Hold a small gearmotor flat on a toy car's board, so that it stays put while its wheel is pushed on or pulled off by hand with up to 100 N along the shaft. The datum is on the board's top, midway between two 2.2 mm holes at y ±13.2; x points outward to the wheel. The shaft's axis lies at z 5.

The motor can is 12 wide, rounded to radius 6 and cut flat at 10 high, and runs from x −12.8 to 1.2. There the gearbox begins with a 12 x 10 plate, 0.7 thick; beyond it, gears and posts leave only the plate's upper corners free. The tyre starts at x 6.0, and a display hangs 13.1 above the board. A held wheel gives 73 N mm. The car needs two, so 40,000 a year.

A saddle with an ear at each hole presses the motor onto the board. It is injection moulded in ABS, with the tunnel drafted toward the foot so that the core drops straight out. At 11.7 high it clears the display by 1.4.

Motors and mouldings vary, so nothing relies on a close fit. Pips under the roof stand 0.2 into the can's height, and four upright ribs stand 0.1 into each side. They crush as the screws tighten, and square the motor to the axle.

Friction alone shouldn't have to hold 100 N. Gussets in the roof's corners stand on both sides of the gearbox plate, 1.1 apart for its 0.7. The inner pair bears the push. The outer pair bears the pull, and covers only 1.6 of each corner to stay clear of gears and posts. That is about 2.4 mm², or 42 MPa at 100 N: close to the limit, so it has to be tested.

The model, in build123d:

```python
"""Motor clamp."""

import math
from build123d import *

UP = (Align.CENTER, Align.CENTER, Align.MIN)
DOWN = (Align.CENTER, Align.CENTER, Align.MAX)
SIDES = (1, -1)  # left, right
DRAFT = 1.0
MOTOR_W = 12.0
MOTOR_H = 10.0
GEARBOX_L = 9.0
MOTOR_FACE_X = 30.7
M2_HOLE = 2.2
CLAMP_X, CLAMP_SCREW_SPAN = 20.5, 26.4
CLAMP_IN, CLAMP_OUT, CLAMP_W, CLAMP_H, CLAMP_ROOF = -10.0, 4.4, 14.8, 11.7, 1.5
EAR_W, EAR_T, EAR_R = 8.3, 2.0, 3.6
CLAMP_CRUSH, CLAMP_RIB_R, CLAMP_RIB_SPAN, CLAMP_PLAY = 0.2, 0.5, 5.4, 0.2
GUSSET_T, GUSSET_GAP, SHOULDER_ANGLE, CATCH_LEG = 0.9, 1.1, 40, 1.6  # each side of the gearbox's rear plate


def slope(length, angle=DRAFT):
    return length * math.tan(math.radians(angle))


def clamp_tunnel(past=1.0):
    """The room for the motor; it runs past each end of the clamp."""
    ceiling, half = CLAMP_H - CLAMP_ROOF, (MOTOR_W + CLAMP_PLAY) / 2
    with BuildPart() as tunnel:
        with BuildSketch(Plane.YZ.offset(CLAMP_IN - past)) as section:
            Polygon((-half - slope(ceiling), 0), (half + slope(ceiling), 0), (half, ceiling), (-half, ceiling), align=None)
            fillet(section.vertices().group_by(Axis.Y)[-1], 0.6)
        extrude(amount=CLAMP_OUT - CLAMP_IN + 2 * past)
    return tunnel.part


def clamp_block():
    with BuildPart() as block:
        with BuildSketch():
            with Locations((CLAMP_IN, 0)):
                Rectangle(CLAMP_OUT - CLAMP_IN, CLAMP_W, align=(Align.MIN, Align.CENTER))
        extrude(amount=CLAMP_H, taper=DRAFT)
    return block.part


ceiling, face = CLAMP_H - CLAMP_ROOF, MOTOR_FACE_X - CLAMP_X
plate, wall = face - GEARBOX_L, CLAMP_W / 2 - 0.8
can_middle, can_length = (CLAMP_IN + plate) / 2, plate - CLAMP_IN
block, tunnel = clamp_block(), clamp_tunnel()
with BuildPart() as clamp:
    add(block)
    fillet(clamp.edges().filter_by(Axis.X).group_by(Axis.Z)[-1], 1.0)
    with BuildSketch() as ears:
        end = CLAMP_SCREW_SPAN / 2 + EAR_R
        Polygon(*[(s * x, s * y) for s in SIDES for x, y in ((EAR_R + 0.1, -end), (EAR_W / 2, -CLAMP_W / 2 + 1), (EAR_W / 2, CLAMP_W / 2 - 1), (EAR_R + 0.1, end))], align=None)
        fillet(ears.vertices().filter_by(lambda v: abs(v.Y) > CLAMP_W), EAR_R)
    extrude(amount=EAR_T, taper=DRAFT)
    fillet(clamp.edges().filter_by(Axis.X).filter_by(lambda e: abs(e.center().Z - EAR_T) < 0.01 and abs(e.center().Y) < CLAMP_W / 2), 0.6)
    add(tunnel, mode=Mode.SUBTRACT)
    with BuildSketch(Plane.XY.offset(ceiling)):  # two ribs bear on the can's top
        with Locations((can_middle, 0)), GridLocations(0, CLAMP_RIB_SPAN, 1, 2):
            Rectangle(can_length - 2, 0.9)
    extrude(amount=MOTOR_H - ceiling, taper=10)
    with Locations((can_middle, 0, MOTOR_H)), GridLocations(can_length - 3, CLAMP_RIB_SPAN, 2, 2):  # the screws crush these pips, which take up the tolerances
        Cone(0.05, 0.25, CLAMP_CRUSH, align=DOWN)
    with BuildSketch():  # four upright ribs square the can to the axle
        with Locations((can_middle, 0)), GridLocations(can_length - 5, MOTOR_W - CLAMP_CRUSH + 2 * CLAMP_RIB_R, 2, 2):
            Circle(CLAMP_RIB_R)
    extrude(amount=ceiling)
    # Gussets in the roof's corners take the corners of the gearbox's rear plate between them. The shoulder beside the can bears the push
    # on the wheel; the catch bears the pull, and fills only the tip of the corner, clear of the gears and posts
    shoulder, catch = (MOTOR_W + 2 * CLAMP_PLAY) / 2, (MOTOR_W / 2 + MOTOR_H / 2 - CATCH_LEG) / math.sqrt(2)
    for x, angle, distance in ((plate - GUSSET_T, SHOULDER_ANGLE, shoulder), (plate + GUSSET_GAP, 45, catch)):
        with BuildSketch(Plane.YZ.offset(x)):
            with Locations(*[Location((0, MOTOR_H / 2), turn) * Pos(distance, 0) for turn in (angle, 180 - angle)]):
                Rectangle(MOTOR_W / 2, MOTOR_W, align=(Align.MIN, Align.CENTER))
            Rectangle(2 * wall, ceiling + 0.3, align=(Align.CENTER, Align.MIN), mode=Mode.INTERSECT)
        extrude(amount=GUSSET_T)
    with GridLocations(0, CLAMP_SCREW_SPAN, 1, 2):
        Cylinder(M2_HOLE / 2, EAR_T, align=UP, mode=Mode.SUBTRACT)

result = clamp.part
```
